This frame carries the flat filter mesh of a pool cleaner. The owner lifts it out and rinses it after every run. Water passes upward; with the mesh clogged, the pumps pull at it with 5 kPa.

Heights are from the top of the chassis's rib that it lies on. That rib is a rounded octagon, 301 × 295 mm outside and 1.5 mm thick. In the middle a sealed box of 115.2 × 127.2 mm, with 20 mm corners, passes through the frame and hangs in a well of the chassis, 119 × 131 mm inside. The well's wall, 1.5 mm thick, ends level with that rib and carries the frame's inner rim. A step round the box bears down at 5 mm; twelve screw bosses round it end at the same height and reach up to 10.5 mm out from the box. Ribs of the upper shell hold the rim down, also at 5 mm, from 6 mm inside the octagon to 2.8 mm outside it. The mesh is woven nylon, 0.3 mm thick, and must not sag or let dirt past its edges. Air under the frame has to escape at the box. 200,000 a year.

PP is light, tough when dropped and indifferent to chlorine. It is moulded straight onto the mesh, which the mould's halves clamp in every window, so no edge is left for dirt to pass.

The rim is 5 mm high with the mesh, to fill the space between the chassis's rib and the parts that hold it down. A skirt hangs 3 mm over the outside of that rib with 0.3 mm of play, so the owner can't lay it in askew.

Twelve spokes, 2.3 mm thick at the foot and 2 mm at the top, join the inner and outer rims. The longest spans about 77 mm and carries some 62 mm of mesh: 0.005 × 62 × 77² ÷ 8 ≈ 230 N·mm. At 10 mm depth that is 6.6 MPa. At 4 mm it would be 39 MPa, more than PP bears, so the spokes are deep in the middle and low only at their ends.

The inner rim clears the box by 0.5 mm at its foot. Two notches, 3 mm wide, let the air out there, at the price of a little unfiltered water.

The model, in FreeCAD:

```python
"""Filter frame. Moulded onto the mesh, which lies under z = 0, so z = 0 is 0.3 mm above the top of the chassis's rib. Its spokes are deep against the pumps' suction."""

import math
import FreeCAD as App
import Part
from FreeCAD import Vector

DRAFT = 1.0
PLAY = 0.3  # between mouldings
PLAN = [(170.5, 0), (170, 24), (163, 48), (143, 75), (118, 109), (93, 139), (68, 158.5), (53, 167.3), (42, 167.3), (0, 167.3)]
TUCK = (0, 0, 2, 4, 5, 4, 1, 0, 0, 0)  # the rear quarter is leaner by this, in x and y, at each guide point
VENT_D = 3
FILTER_INSET = 20
FILTER_H = 5
MESH_T = 0.3
FILTER_SKIRT, FILTER_BAND, FILTER_BAND_T, SPOKE_T, SPOKE_H = 3, 7.5, 2, 2.4, 10
TUB = (-58, 58, -64, 64, 20)
FLANGE_W = 11.5


def mitres(points):
    """For each corner, the step that moves both of its sides 1 mm to their left."""
    steps, n = [], len(points)
    for k, p in enumerate(points):
        pairs = [(points[k - 1], p), (p, points[(k + 1) % n])]
        left = [Vector(a[1] - b[1], b[0] - a[0], 0).normalize() for a, b in pairs]
        steps.append((left[0] + left[1]) / (1 + left[0].dot(left[1])))
    return steps


def both_sides(half):
    """A whole outline from its half at +y."""
    return half + [(x, -y) for x, y in half[::-1] if y]


def all_round(quarter):
    """A whole plan from its front quarter."""
    return both_sides([(x - t, y - t) for (x, y), t in zip(quarter, TUCK)] + [(-x, y) for x, y in quarter[-2::-1]])


def paired(spots):
    return [(x, side * y) for x, y in spots for side in (-1, 1)]


def quartered(spots):
    return paired([(way * x, y) for x, y in spots for way in (-1, 1)])


def oblong(x0, x1, y0, y1, r=0):
    return [(x0, y0, r), (x1, y0, r), (x1, y1, r), (x0, y1, r)]


def outline(corners, z=0.0, inset=0.0):
    """A closed wire of lines and arcs from anticlockwise corners (x, y, radius), moved inward by inset."""
    spots = [Vector(c[0], c[1], z) + step * inset for c, step in zip(corners, mitres(corners))]
    bends = []
    for k, p in enumerate(spots):
        if corners[k][2]:
            a = (spots[k - 1] - p).normalize()
            b = (spots[(k + 1) % len(spots)] - p).normalize()
            half = a.getAngle(b) / 2
            r = max(corners[k][2] - inset, 0.3)
            bends.append([p + a * (r / math.tan(half)), p + (a + b).normalize() * (r / math.sin(half) - r), p + b * (r / math.tan(half))])
        else:
            bends.append([p])
    edges = []
    for bend, following in zip(bends, bends[1:] + bends[:1]):
        if len(bend) > 1:
            edges.append(Part.Arc(*bend).toShape())
        edges.append(Part.LineSegment(bend[-1], following[0]).toShape())
    return Part.Wire(edges)


def prism(corners, z0, z1, draft=DRAFT, inset=0.0):
    """The outline at z0, carried to z1, where it is smaller by its draft."""
    if not draft:
        return Part.Face(outline(corners, z0, inset)).extrude(Vector(0, 0, z1 - z0))
    ends = [outline(corners, z0, inset), outline(corners, z1, inset + abs(z1 - z0) * math.tan(math.radians(draft)))]
    return Part.makeLoft(ends, True, True)


def strip(a, b, width, r=0):
    """The corners of a straight rib from a to b."""
    side = Vector(a[1] - b[1], b[0] - a[0], 0).normalize() * (width / 2)
    return [(p[0] + s * side.x, p[1] + s * side.y, r) for p, s in ((a, -1), (b, -1), (b, 1), (a, 1))]


def spline(guide):
    n = len(guide)
    curve = Part.BSplineCurve()
    curve.buildFromPolesMultsKnots(guide, [4] + [1] * (n - 4) + [4], [float(k) for k in range(n - 2)], False, 3)
    return curve.toShape()


def ring(guide, z, inset=0.0):
    """A smooth closed curve along its anticlockwise guide points, moved inward by inset."""
    points = [Vector(p[0], p[1], z) + step * inset for p, step in zip(guide, mitres(guide))]
    middle, halves = len(points) // 2, []
    for run in (points[-1:] + points[: middle + 2], points[middle - 1 :] + points[:2]):
        ends = [[(a + b * 4 + c) / 6, (b * 2 + c) / 3] for a, b, c in (run[:3], run[:-4:-1])]
        halves.append(spline(ends[0] + run[2:-2] + ends[1][::-1]))
    return Part.Wire(halves)


def sleeve(guide, z0, z1, draft=DRAFT, inset=0.0):
    """As prism, for a smooth outline."""
    ends = [ring(guide, z0, inset), ring(guide, z1, inset + abs(z1 - z0) * math.tan(math.radians(draft)))]
    return Part.makeLoft(ends, True, True)


def filter_plan(z0, z1, draft, inset):
    return sleeve(all_round(PLAN), z0, z1, draft, FILTER_INSET + inset)


band, top, tub = FILTER_BAND_T, FILTER_H - MESH_T, oblong(*TUB)
spokes = [((x, y), (x, y * 3)) for x, y in quartered([(24, 60)])] + [((x, y), (x * 3, y)) for x, y in quartered([(56, 22)])] + [((x, y), (x * 3, y * 2.6)) for x, y in quartered([(50, 56)])]

deep = filter_plan(top - 1, SPOKE_H, 20, FILTER_BAND + 1)
deep = deep.cut(prism(tub, top - 2, SPOKE_H + 1, -20, -FLANGE_W - 1))
deep = deep.fuse(Part.makeBox(400, 400, top - 0.6 + 2, Vector(-200, -200, -2)))
deep = deep.common(Part.makeCompound([prism(strip(a, b, SPOKE_T), -2, SPOKE_H + 1) for a, b in spokes]))

windows = filter_plan(SPOKE_H + 1, -1, DRAFT, FILTER_BAND)
windows = windows.cut(prism(tub, SPOKE_H + 1, -1, -DRAFT, -8))
windows = windows.fuse(filter_plan(band, SPOKE_H + 1, -DRAFT, -0.3).cut(prism(tub, band - 1, SPOKE_H + 2, DRAFT, -10)))

frame = filter_plan(-FILTER_SKIRT - MESH_T, top, DRAFT, -2.4)
frame = frame.cut(windows)
frame = frame.fuse(deep.common(filter_plan(0, SPOKE_H + 1, 0, -1).cut(prism(tub, -1, SPOKE_H + 2, 0, -7))))
frame = frame.cut(filter_plan(0, -FILTER_SKIRT - 1, -DRAFT, -PLAY))
frame = frame.cut(prism(tub, band, top + 1, -DRAFT, -6.2).cut(prism(tub, band - 1, top + 2, DRAFT, -2.2)))
frame = frame.cut(prism(tub, -1, top + 1, -3, -0.1))
frame = frame.cut(prism(oblong(TUB[0] - 3, TUB[1] + 3, -VENT_D / 2, VENT_D / 2), band + 0.5, top + 1, -DRAFT))  # lets the air out of the well

result = frame.removeSplitter()
Part.show(result)
```
